A robot's hollow forearm ends in a flat sloping face, and this plate closes the opening there while holding the front end of an aluminium tube, 54 mm outside, that leads the torch cable out. The tube's axis crosses the face at 41°; from that crossing, along the slope, the opening runs from 72 mm behind to 46 mm in front, and is at most 94 mm wide, 16 mm behind the crossing. Tube and plate are to become one unit that can be taken off for service, 2,000 a year, exposed to spatter and dust and loaded only by the drag of the cable.

With so little load, 3 mm of 6061-T6 is enough, and it welds to the aluminium tube. It is flat, so I cut it by laser with all its holes.

The tube's opening needs care. A laser cuts square to the sheet, but the tube passes at 41°, so its outline moves by 3 / tan 41° = 3.5 mm between the two faces. I therefore draw two half ellipses, 54.4 mm across, and set them 3.5 mm apart; the opening is about 86 mm long. A plain ellipse would foul the tube. The tube has 0.4 mm of play, because a laser cut strays by about 0.1 mm and a drawn tube's diameter by up to about 0.25 mm, 0.35 mm together; with the 0.04 mm of a machined fit, many tubes would not go in. The weld bridges the 0.2 mm a side.

The outline follows the forearm's opening with a margin for sealant and screws: 131 mm at its widest, narrowing to the rear. Six M4 screws in 4.5 mm holes stand in pairs at 44 mm in front of the crossing and 20 and 82 behind, all outside the opening. The plate is tumbled before welding, and painted with the tube.

CAD program (CadQuery, mm):

```python
"""Torch plate."""

import math
import cadquery as cq

TUBE_PLAY = 0.4  # for a laser-cut opening and a drawn tube; the weld bridges it
CLEAR = {3: 3.4, 4: 4.5, 5: 5.5, 6: 6.6, 8: 9, 10: 11, 12: 13.5}  # ISO 273
SLOPE = 41
PLATE_T = 3
TORCH_TUBE = 54
PLATE_SCREWS = [(u, side * v) for u, v in ((44, 50), (-20, 58), (-82, 34)) for side in (-1, 1)]


def outline(points, thickness):
    """A plate through corners (u, v, radius)."""
    plate = cq.Workplane("XY").polyline([p[:2] for p in points]).close().extrude(thickness)
    for u, v, radius in points:
        corner = cq.selectors.NearestToPointSelector((u, v, thickness / 2))
        plate = plate.edges("|Z").edges(corner).fillet(radius)
    return plate


def both_sides(half):
    return [*half, *[(p[0], -p[1], *p[2:]) for p in half[::-1]]]


def torch_plate():
    plate = outline(both_sides([(-106, 22, 12), (-80, 47, 40), (-20, 67, 80), (52, 60, 8)]), PLATE_T)
    shift, r = PLATE_T / math.tan(math.radians(SLOPE)), (TORCH_TUBE + TUBE_PLAY) / 2
    length = r / math.sin(math.radians(SLOPE))
    tube_way = (  # the slanted tube's way
        cq.Workplane("XY")
        .moveTo(shift, -r)
        .ellipseArc(length, r, -90, 90, sense=1)
        .lineTo(0, r)
        .ellipseArc(length, r, 90, 270, sense=1)
        .close()
        .extrude(PLATE_T)
    )
    screws = cq.Workplane("XY").pushPoints(PLATE_SCREWS).circle(CLEAR[4] / 2).extrude(PLATE_T)
    return plate.cut(tube_way).cut(screws)


result = torch_plate()
```
